Four of these carry the head of a cleaning robot above its chassis, 12,000 a year in all. Each stands on the top of a 4 mm steel plate and holds the underside of a stack 117 mm higher: two plastic floors of 3 mm each and a 4 mm steel tray. Plate and stack have 6.6 mm holes on the post's axis. M6 screws reach 8 mm into the post from below and 10 mm from above. The head weighs about 30 kg with full tanks, and somebody may shove it sideways with 200 N. Its top is 389 mm above the posts, whose front and rear pairs stand 164 mm apart. Hoses may leak nearby.

A plain turned bar is enough: 16 mm across, 117 mm long, of free-cutting steel because most of the work is drilling and tapping. Zinc plating protects it from drips.

Both ends have an M6 thread 14 mm deep, which leaves at least 4 mm beyond either screw. The 16 mm diameter leaves 5 mm of steel round the thread and a ring-shaped seat for the plastic floors. These will creep under the screw's clamp force, so the tightening torque has to be tested.

A 200 N shove puts 50 N on each post. Held at both ends, it bends with 50 × 117 / 2 = 2.9 N m, only about 7 MPa. A shove at the head's top also tips the head, with 200 × (389 + 117 / 2) = 89,500 N mm about the middle of the posts. From front or rear, this pulls two posts and presses the other two with 89,500 / 164 / 2 = 273 N each. With the head's weight that adds about 2 MPa, so the post sees about 9 MPa, and the pull is small for an M6 screw. The ends have 0.5 mm chamfers, and since they are alike the post cannot be fitted upside down.

The model, in build123d:

```python
"""Post."""

from build123d import *

CUT = Mode.SUBTRACT
Z = Vector(0, 0, 1)
WALL = 3  # moulded covers
SHEET = 4
PITCH = {3: 0.5, 4: 0.7, 5: 0.8, 6: 1, 8: 1.25}
PLINTH_Z = 279
CHASSIS_Z = 155  # underside of the chassis plate
CHASSIS_TOP = CHASSIS_Z + SHEET
POST_L = PLINTH_Z - WALL - CHASSIS_TOP


def outline(corners, on=Plane.XY):
    """A face through (u, v) or (u, v, corner radius)."""
    face = Face(Wire.make_polygon([c[:2] for c in corners]))
    for c in corners:
        if len(c) > 2 and c[2]:
            face = face.fillet_2d(c[2], [face.vertices().sort_by_distance((*c[:2], 0))[0]])
    return on * face


def rod(d, at, way, d_end=None):
    """A cylinder or cone from a point along a vector."""
    on = Plane(Vector(at), z_dir=way)
    return Solid.make_cylinder(d / 2, way.length, on) if d_end is None else Solid.make_cone(d / 2, d_end / 2, way.length, on)


def turned(profile, axis=Axis.Z, angle=360):
    """A solid of revolution from (radius, height) corners."""
    face = outline(profile, Plane.XZ)
    body = Solid.revolve(face, angle, Axis.Z)
    return body if axis == Axis.Z else body.moved(Location(Plane(axis.position, z_dir=axis.direction)))


def join(*solids):
    add(list(solids))


def cut(*solids):
    add(list(solids), mode=CUT)


def drilled(d, at, way, depth):
    """A blind hole that ends in the drill's point."""
    return turned([(0, -1), (d / 2, -1), (d / 2, depth), (0, depth + 0.3 * d)]).moved(Plane(Vector(at), z_dir=way).location)


def tapped_hole(size, at, way, depth):
    return rod(size, at, way * depth) + drilled(size - PITCH[size], at, way, depth + 3 * PITCH[size])


with BuildPart() as post:
    join(turned([(0, 0), (7.5, 0), (8, 0.5), (8, POST_L - 0.5), (7.5, POST_L), (0, POST_L)]))
    cut(*[tapped_hole(6, (0, 0, z), way, 14) for z, way in ((0, Z), (POST_L, -Z))])

result = post.part
```
